- Closes the front of a linear slide's base and supports the free end of its screw. Heights are from the mounting face, depths from the base's front face.
- Base: 120 wide. M5 threads at (±51.5, 40.5) and (±49.5, 10); two 4 mm pins at (±21.5, 11.5), 4 proud, one of them relieved sideways.
- Bearing on the screw: 26 across, 8 wide, from 13 to 21 inside, at height 43. It must float lengthwise.
- The runaway slider's rubber ring, 23 to 31 across, strikes 23.5 inside with 4 kN. The ring stands 6 out of a 37 mm well in the slider, whose face must not reach this part.
- The screw cover rests at height 68, with M3 screws at ±10, 16 inside. For greasing it slides out forwards, its underside at 72.6 and its flanks, inside, 64 apart at height 53.1 and 50 at 72.6.
- Square nuts 7 wide enter the base's side slots, at height 18.5 and 4.5 deep, with this part in place.
- 3,000 a year.

It is an A380 die casting: a thin shell 12.5 mm deep, hollowed toward the base, with a boss that reaches 23.5 mm in. The boss holds the bearing and is the stop. Its end is 31.9 across, smaller than the well, but the screw cover's two bars end flush with it and would meet the slider beside the well once the ring gave 6 mm. At a steadily rising 4 kN the ring takes up 12 J over those 6 mm; 45 kg at 500 mm/s bring 5.6 J, slider, screw and rotor about 2 and the motor's push 3, together 10.6. That leaves little, and rubber that stiffens as it gives takes up less than 12 J at the same force, so the crash test below must also show that the bars stay clear. The bore runs 5 mm deeper than the bearing, which can therefore float.

The 4 kN blow sets the inside. A rib 6.5 mm wide crosses from the boss to a thick rim, which leads the force to the upper bolts. I estimate 250 MPa in one corner, against 320 at fracture, so this needs a crash test. Two cored holes thin the lumps where rib and rim meet.

Two bars on the boss carry the screw cover. The crown ends at 71.8, so the lifted cover slides over it. A notch at each side leaves the slots open for nuts. The bolt heads are sunk. The notches' lower edge is at 14.5, which is 0.5 mm below the nuts and leaves a wall of 1.1 mm beside the lower two heads' bores, 9.2 across. With the edge at 12.5, these bores would cut up to 0.45 mm into the notches and leave sharp-edged slits.

CAD program (FreeCAD, mm):

```python
"""Front cover. X is across and Y is the height from the mounting face. Z = 0 is the base's front face; the bearing boss points inside, to -Z."""

import math
import FreeCAD as App
import Part
from FreeCAD import Vector

AXIS_Z = 43  # height of the screw
STOCK = 0.5  # left on castings and profiles where they are machined
TAP_DRILL = {3: 2.5, 4: 3.3, 5: 4.2, 6: 5, 8: 6.8}
POINT = 140  # drill point angle
MOUTH = 0.3  # chamfer at tapped and reamed holes
ROOT_R = 0.8  # inside corners of castings and mouldings
BASE_HALF = 60
BASE_H = 47.5
WALL_OUT = 58.5
WALL_FLAT = 49
SHOULDER_Z = 44
CAVITY_Z = 11.5
END_BOLTS = [(s * x, z) for x, z in ((51.5, 40.5), (49.5, 10)) for s in (-1, 1)]
DOWELS = [(s * 21.5, CAVITY_Z) for s in (-1, 1)]
DOWEL_D = 4
DOWEL_DEPTH = 5
DOWEL_PLAY = 0.03
COVER_HALF, COVER_Z, COVER_CROWN = 25.5, 70.3, 71.8
KNEE_X = 33
COVER_SEAT = 68
COVER_SCREW_X = 10
COVER_SCREW_Y = 16
COVER_THREAD = (3, 7.5, 9.5)
BOSS_REACH = 23.5  # the bearing boss stands this far into the base
BAR_W, BAR_FOOT = 7, 51  # the bars that carry the screw cover
FRONT_T, FRONT_CROWN_R, FRONT_WALL, FRONT_EDGE, FRONT_FOOT = 12.5, 1500, 2.5, 2, 3
NOTCH_X, NOTCH_Z = 52, (14.5, 22)  # lets the slots' nuts in, and leaves a wall beside the lower bolt heads
FRONT_BORE, FRONT_SEAT, BOLT_CLEAR = 9.2, 6, 5.5
BEAM_Z, BEAM_W, BEAM_EDGE = 32, 6.5, 40.5  # a rib and a thick rim take an overrun from the boss to the upper bolts
RIM_CORES, RIM_CORE_DEPTH = [(s * 52, 31.5) for s in (-1, 1)], 8.5  # take the lump out where the rib meets the rim
FAR_BEARING = (10, 26, 8)
FAR_BORE_Y = 8
FAR_BOSS_D = 33
BEARING_PLAY = 0.01
ISLAND_W, ISLAND_Z, ISLAND_R = 40, (23, COVER_SEAT), 3  # what the facing cutter leaves round boss and bars

# An outline is a counterclockwise list of corners (x, y, radius, a, b): the centre of the rounding, its radius
# (negative at inside corners, 0 at sharp ones) and the directions of the outward normal before and after it.


def mirrored(right):
    """The left half of an outline from its right half."""
    return [(-x, y, r, math.pi - b, math.pi - a) for x, y, r, a, b in reversed(right)]


def symmetric(half, crown=None):
    """An outline from the corners (x, y, radius) of its right half, bottom to top. An arc through (0, crown) closes it."""
    x, y = half[-1][:2]
    path = [(-half[0][0], half[0][1])] + [c[:2] for c in half] + [(-x, y)]
    right = []
    for i, c in enumerate(half):
        (x0, y0), (x1, y1), (x2, y2) = path[i:i + 3]
        a = math.atan2(y1 - y0, x1 - x0) - math.pi / 2
        b = math.atan2(y2 - y1, x2 - x1) - math.pi / 2
        turn = (b - a + math.pi) % (2 * math.pi) - math.pi
        r = math.copysign(c[2], turn) if len(c) == 3 else 0
        reach, middle = r / math.cos(turn / 2), a + turn / 2
        right.append((x1 - reach * math.cos(middle), y1 - reach * math.sin(middle), r, a, a + turn))
    if not crown:
        return right + mirrored(right)

    # the last corner is rounded between a line and the crown's arc
    rise = crown - y
    crown_r = (x * x + rise * rise) / (2 * rise)
    crown_y = crown - crown_r
    r, a = half[-1][2], right[-1][3]
    across = x * math.cos(a) + (y - crown_y) * math.sin(a) - r
    along = math.sqrt((crown_r - r) ** 2 - across ** 2)
    cx = across * math.cos(a) - along * math.sin(a)
    cy = across * math.sin(a) + along * math.cos(a)
    b = math.atan2(cy, cx)
    right[-1] = (cx, crown_y + cy, r, a, b)
    return right + [(0, crown_y, crown_r, b, math.pi - b)] + mirrored(right)


def outline_wire(outline, z, inset=0):
    """The wire of an outline at height z, moved inward by inset."""
    spots = []
    for x, y, r, a, b in outline:
        if r:
            spots.append([Vector(x + (r - inset) * math.cos(t), y + (r - inset) * math.sin(t), z)
                          for t in (a, (a + b) / 2, b)])
        else:
            reach, middle = inset / math.cos((b - a) / 2), (a + b) / 2
            spots.append([Vector(x - reach * math.cos(middle), y - reach * math.sin(middle), z)])
    edges = []
    for i, spot in enumerate(spots):
        last = spots[i - 1][-1]
        if last.distanceToPoint(spot[0]) > 1e-6:
            edges.append(Part.LineSegment(last, spot[0]).toShape())
        if len(spot) == 3:
            edges.append(Part.Arc(*spot).toShape())
    return Part.Wire(edges)


def lean(length, degrees):
    """What a draft gives over a length."""
    return length * math.tan(math.radians(degrees))


def drafted(outline, start, end, degrees):
    """A solid from an outline at start to what its draft leaves of it at end."""
    smaller = outline_wire(outline, end, lean(abs(end - start), degrees))
    return Part.makeLoft([outline_wire(outline, start), smaller], True, True)


def rooted(outline, root, end, degrees):
    """A drafted boss or rib that goes down from a floor at root, rounded where it meets it."""
    plate = Part.makeBox(200, 200, 1, Vector(-100, -100, root))
    boss = drafted(outline, root, end, degrees).fuse(plate).removeSplitter()
    foot = [e for e in boss.Edges if abs(e.CenterOfMass.z - root) < 0.01 and e.Length < 150]
    return boss.makeFillet(ROOT_R, foot).cut(plate)


def tip(d):
    """The length of a drill's point."""
    return lean(d / 2, 90 - POINT / 2)


def turned(*corners):
    """A solid of revolution about Z from its corners (radius, z)."""
    points = [Vector(r, 0, z) for r, z in corners]
    section = Part.Face(Part.makePolygon(points + points[:1]))
    return section.revolve(Vector(0, 0, 0), Vector(0, 0, 1), 360)


def blind(d, depth, core, drilled):
    """The room of a chamfered hole of size d that goes down -Z, with the drilled hole under it."""
    r, c = d / 2, core / 2
    return turned((0, 0), (r + MOUTH, 0), (r, -MOUTH), (r, -depth), (c, -depth), (c, tip(core) - drilled), (0, -drilled))


def tapped(size, depth, drilled):
    return blind(size, depth, TAP_DRILL[size], drilled)


def pilot(d, depth):
    """Size and depth of the drill that goes before a reamer."""
    return round(d) - 0.2, depth + 0.5 + round(d) / 4


def reamed(d, depth):
    return blind(d, depth, *pilot(d, depth))


def cored(x, y, start, end, r_start, r_end):
    """The room of a cast hole, rounded at its end."""
    core = Part.makeCone(r_start, r_end, end - start, Vector(x, y, start))
    return core.makeFillet(ROOT_R, [e for e in core.Edges if e.CenterOfMass.z > end - 0.01])


def bearing_boss(root, d):
    """The boss, d across at its root, and the two bars on which the screw cover lies."""
    top = COVER_SEAT + STOCK + lean(root + BOSS_REACH, 1)
    r = d / 2
    inner, outer = COVER_SCREW_X - BAR_W / 2, COVER_SCREW_X + BAR_W / 2
    # roundings of radius 1 between the bars' sides and the boss
    outer_y = math.sqrt((r + 1) ** 2 - (outer + 1) ** 2)
    inner_y = math.sqrt((r + 1) ** 2 - (inner - 1) ** 2)
    a = math.atan2(outer_y, outer + 1)
    b = math.atan2(inner_y, inner - 1)
    right = [
        (0, AXIS_Z, r, -math.pi / 2, a),
        (outer + 1, AXIS_Z + outer_y, -1, a, 0),
        (outer - 1, top - 1, 1, 0, math.pi / 2),
        (inner + 1, top - 1, 1, math.pi / 2, math.pi),
        (inner - 1, AXIS_Z + inner_y, -1, math.pi, b),
    ]
    outline = right + [(0, AXIS_Z, r, b, math.pi - b)] + mirrored(right)
    return rooted(outline, root, -BOSS_REACH, 1)


def seat_cuts():
    """Machined cuts: the face on the base, the bars' tops with their threads, and the dowel holes."""
    depth = BOSS_REACH + 1
    island = symmetric([(ISLAND_W / 2, ISLAND_Z[0], ISLAND_R), (ISLAND_W / 2, ISLAND_Z[1], ISLAND_R)])
    island = Part.Face(outline_wire(island, 0)).extrude(Vector(0, 0, -depth))
    cuts = [Part.makeBox(150, 180, depth, Vector(-75, -90, -depth)).cut(island)]
    for s in (-1, 1):
        thread = tapped(*COVER_THREAD).rotated(Vector(0, 0, 0), Vector(1, 0, 0), -90)
        cuts.append(thread.translated(Vector(s * COVER_SCREW_X, COVER_SEAT, -COVER_SCREW_Y)))
    for x, y in DOWELS:
        hole = reamed(DOWEL_D + DOWEL_PLAY, DOWEL_DEPTH).rotated(Vector(0, 0, 0), Vector(1, 0, 0), 180)
        cuts.append(hole.translated(Vector(x, y, 0)))
    return cuts


def front_cover_body():
    """The outside: it follows base and screw cover, with a notch at each T-slot."""
    outline = symmetric([
        (BASE_HALF, FRONT_FOOT, 6), (BASE_HALF, NOTCH_Z[0], 3), (NOTCH_X, NOTCH_Z[0], 2.5), (NOTCH_X, NOTCH_Z[1], 2.5), (BASE_HALF - 0.5, NOTCH_Z[1], 3),
        (WALL_OUT, SHOULDER_Z, 3), (WALL_FLAT, BASE_H, 12), (KNEE_X + 1, BASE_H, 2), (COVER_HALF, COVER_Z, 3)], COVER_CROWN)
    crown = Part.makeCylinder(FRONT_CROWN_R, 100)
    crown.Placement = App.Placement(Vector(0, -10, FRONT_T - FRONT_CROWN_R), App.Rotation(Vector(1, 0, 0), -90))
    body = drafted(outline, -STOCK, FRONT_T + STOCK, 2).common(crown)
    front = max(body.Faces, key=lambda f: f.CenterOfMass.z)
    return body.makeFillet(FRONT_EDGE, front.Edges)


def front_pocket(floor):
    """The hollow toward the base"""
    outline = symmetric([(44, FRONT_FOOT + FRONT_WALL, 1.5), (44, 14, 4), (49.5, 18, 2), (49.5, 26, 3), (43.5, BEAM_Z, 4), (43.5, BEAM_EDGE, 2.5),
                         (28, BEAM_EDGE, 6), (21, 67, 2.5)], COVER_CROWN - FRONT_WALL - 1)
    pocket = drafted(outline, -STOCK, floor, 3)
    return pocket.makeFillet(ROOT_R, [e for e in pocket.Edges if e.CenterOfMass.z > floor - 0.01])


def front_cover_casting():
    floor = FRONT_T - FRONT_WALL - 0.8
    casting = front_cover_body().cut(front_pocket(floor))

    # from the boss to the rim
    beam = symmetric([(NOTCH_X, BEAM_Z - BEAM_W / 2), (NOTCH_X, BEAM_Z + BEAM_W / 2)])
    rib = symmetric([(1.5, 4.5), (1.5, 29.5)])
    inside = [bearing_boss(floor, FAR_BOSS_D), rooted(beam, floor, STOCK, 3), rooted(rib, floor, STOCK, 3)]
    for x, y in DOWELS:
        pad = [(x, y, 4.3, 0, math.pi),
               (x - 4.3, y - 7, 0, math.pi, 1.5 * math.pi),
               (x + 4.3, y - 7, 0, 1.5 * math.pi, 2 * math.pi)]
        inside.append(rooted(pad, floor, -STOCK, 3))
    for shape in inside:
        casting = casting.fuse(shape).removeSplitter()

    seat = FAR_BEARING[1] / 2 - 0.4
    casting = casting.cut(cored(0, AXIS_Z, -BOSS_REACH, floor, seat, seat - lean(BOSS_REACH + floor, 1.5)))
    for x, y in RIM_CORES:
        casting = casting.cut(cored(x, y, -STOCK, RIM_CORE_DEPTH, 3.3, 2.8))
    return casting


cover = front_cover_casting()
for tool in seat_cuts():
    cover = cover.cut(tool)

# bearing bore with its chamfer
mouth = Vector(0, AXIS_Z, -BOSS_REACH)
mouth_r = FAR_BEARING[1] / 2 + 0.5
cover = cover.cut(Part.makeCylinder((FAR_BEARING[1] + BEARING_PLAY) / 2, BOSS_REACH - FAR_BORE_Y, mouth))
cover = cover.cut(Part.makeCone(mouth_r, 0, mouth_r, mouth))

for x, y in END_BOLTS:
    cover = cover.cut(Part.makeCylinder(BOLT_CLEAR / 2, FRONT_T + 2, Vector(x, y, -1)))
    cover = cover.cut(Part.makeCylinder(FRONT_BORE / 2, FRONT_T - FRONT_SEAT + 1, Vector(x, y, FRONT_SEAT)))

result = cover.removeSplitter()
Part.show(result)
```
